When the user pushes a gas cock's knob, this pin opens the safety valve behind it. The 8 mm spindle's flat inner end is the datum. At rest the valve's disc lies 31 mm behind it and must not be touched. With the spindle pushed in 5.5 mm, the disc has to be lifted by 2 to 3.5 mm. On the way the pin slides through a 2.6 mm bore and an O-ring of 2.5 mm inside diameter. A spring keeps it against the spindle with 4 to 9.5 N, through a washer with a 3.2 mm hole, inside an 8.1 mm bore. It works in dry natural gas; 20,000 are needed a year.

The length follows from the valve. A pin 28 mm long leaves 3 mm to the disc at rest, and a 5.5 mm push then lifts it 2.5 mm, inside the 2 to 3.5 mm allowed.

The shank is 2.5 mm, to suit the O-ring and to slide in the 2.6 mm bore. The spring's washer needs something to press on, so the pin has a flat head, 5.5 mm across and 1 mm thick. It covers the 3.2 mm hole by about 1 mm all round and passes freely down the 8.1 mm bore.

Cold heading from brass C260 wire makes this without cutting. The head takes 24 mm³, or 4.8 mm of wire, which is 1.9 diameters and can be upset in two blows. The tip is rounded by 0.4 mm so that it enters the O-ring without cutting it.

CAD program (CadQuery, mm):

```python
"""Push pin."""

import cadquery as cq

PUSH_PIN_D = 2.5
PUSH_PIN_L = 28
PUSH_HEAD_D = 5.5
PUSH_HEAD_H = 1

head = cq.Workplane("XY").circle(PUSH_HEAD_D / 2).extrude(-PUSH_HEAD_H)
pin = cq.Workplane("XY").circle(PUSH_PIN_D / 2).extrude(-PUSH_PIN_L)

result = (
    head.union(pin)
    # Both edges of the head's underside
    .faces("|Z").faces(">Z[1]").edges().fillet(0.2)
    .faces(">Z").edges().fillet(0.3)
    .faces("<Z").edges().fillet(0.4)
)
```
